This is the cantilevered arm along which a probe column slides. Datum: the drive screw's axis and the carriage face that the arm bolts to; distances run forward from that face.

- Carriage: 3 mm pins at x = ±11.5, z = -1.5, standing out 5; M4 screws at x = ±11.5, z = -8.5 and 5.5.
- A 10 mm screw enters from behind.
- A housing slot, z = -15 to 13, surrounds the arm at 15 to 17.
- Plastic slide: shoulders at z = 10.05, drawn 0.05 clear of the rails; body 21 wide down to z = -10, rear corners chamfered 3; tongues to x = ±13.42 between z = -2 and 2.45, their full width ending 10 short of the slide's rear end; rear stop at 20.
- End block at 440: tenon 21.9 wide, z = -10.45 to 10; M3 cross screws at 435, z = 0.
- Stiffening bars on both sides, x = ±17; M3 at 57, 217 and 377, z = ±6.
- Load 20 N at 405; sag below 0.5 mm without the bars.
- Acid splashes; 250 a year.

Slide, tenon and screw all run inside the arm, so it becomes a channel open at the top, and its walls are the rails. I mill it from 6061-T6 flat bar and hard anodise it against wear and acid. The pin holes and threads are plugged meanwhile: a coat of 0.04 mm grows by half its thickness on each face, and would close the 3.02 mm pin holes to 2.98 mm, too tight for the 3 mm pins.

The section is 34 x 23.5 mm, with a 22 mm channel and a 3 mm floor that holds the rails' gauge. It passes the slot with 1.5 mm below and 3 mm above. A 5 mm groove in each wall takes the tongue, so the slide grips 7.5 mm of rail between groove and top. Those faces are cut last, in one set-up, because their distance sets the play. The coat brings it to 7.54 mm, so the slide, with 7.6 mm between tongues and shoulders, keeps 0.06 mm of play. Small chamfers at the front lead the slide on.

The last 20 mm stay solid for pins, M4 threads and an 11 mm passage for the screw; their front face is the rear stop. With I = 18,200 mm⁴ the sag under the load is 20 x 385³/(3 x 69,000 x 18,200) = 0.30 mm.

CAD program (CadQuery, mm):

```python
"""Y guide. A channel whose walls are the two rails; its floor holds their gauge.

The carriage face is at y = 17 and forward is -y: a point d forward of that face has y = 17 - d.
x and z are measured from the drive screw's axis.
"""

import cadquery as cq

SIDES = (-1, 1)
PITCH = {3: 0.5, 4: 0.7, 5: 0.8, 6: 1}
CLEAR = {3: 3.4, 4: 4.5, 5: 5.5, 6: 6.6}
LEAD_IN = 0.4
PIN_L = 10
PIN_SLIP = 3.02
Y_SCREW_D = 10
GUIDE_W, GUIDE_TOP, GUIDE_BOTTOM, GUIDE_GAP, GUIDE_FLOOR = 34, 10, -13.5, 22, -10.5
GUIDE_ROOT, GUIDE_SLOT_END, GUIDE_FRONT, GUIDE_MOUTH = 17, -3, -423, 0.8
GROOVE_X, GROOVE_H, GROOVE_CUTTER, GROOVE_END = 13.5, 5, 16, -11.5  # a groove under each rail
ROOT_Z = -1.5
ROOT_PINS = [(ROOT_Z, i * 11.5) for i in SIDES]  # (z, x)
ROOT_SCREWS = [(z + j * 7, x) for z, x in ROOT_PINS for j in SIDES]
BAR_SCREWS = [(y, z) for y in (-40, -200, -360) for z in (-6, 6)]
END_SCREW_Y = GUIDE_FRONT + 5


def block(width, y0, y1, z0, z1):
    """A block centred on x = 0."""
    return cq.Workplane("XY", origin=(0, y0, z0)).box(width, y1 - y0, z1 - z0, centered=(True, False, False))


x, y, under = GUIDE_W / 2, GUIDE_FRONT, GROOVE_H / 2
rear = cq.Workplane("ZX", origin=(0, GUIDE_ROOT, 0))
right = cq.Workplane("YZ", origin=(x, 0, 0))

slot = block(GUIDE_GAP, y - 10, GUIDE_SLOT_END, GUIDE_FLOOR, GUIDE_TOP).edges("|Z").fillet(3.2)
groove = (
    block(2 * GROOVE_X, y - GROOVE_CUTTER, GROOVE_END + GROOVE_CUTTER / 2, -under, under)
    .edges("|Z")
    .fillet(GROOVE_CUTTER / 2)
)
# lead-ins over and under the rails' ends
mouth = (
    cq.Workplane("YZ")
    .polyline([(y, GUIDE_TOP - GUIDE_MOUTH), (y + GUIDE_MOUTH, GUIDE_TOP), (y, GUIDE_TOP)])
    .close()
    .polyline([(y, under), (y + GUIDE_MOUTH, under), (y, under + GUIDE_MOUTH)])
    .close()
    .extrude(x, both=True)
)

guide = block(GUIDE_W, y, GUIDE_ROOT, GUIDE_BOTTOM, GUIDE_TOP).cut(slot).cut(groove).cut(mouth)

# drive screw and pins, with 90 degree lead-ins
guide = (
    guide.copyWorkplane(rear)
    .pushPoints([(0, 0)])
    .cskHole(Y_SCREW_D + 1, Y_SCREW_D + 1 + 2 * LEAD_IN, 90, depth=GUIDE_ROOT - GUIDE_SLOT_END)
    .copyWorkplane(rear)
    .pushPoints(ROOT_PINS)
    .cskHole(PIN_SLIP, PIN_SLIP + 2 * LEAD_IN, 90, depth=PIN_L / 2 + 2)
)

# blind threads, drilled three pitches deeper
guide = (
    guide.copyWorkplane(rear)
    .pushPoints(ROOT_SCREWS)
    .hole(4, 13.5)
    .copyWorkplane(rear)
    .pushPoints(ROOT_SCREWS)
    .hole(4 - PITCH[4], 13.5 + 3 * PITCH[4])
)

# cross holes through both walls
guide = (
    guide.copyWorkplane(right)
    .pushPoints(BAR_SCREWS)
    .hole(3, GUIDE_W)
    .copyWorkplane(right)
    .pushPoints([(END_SCREW_Y, 0)])
    .hole(CLEAR[3], GUIDE_W)
)

result = guide
```
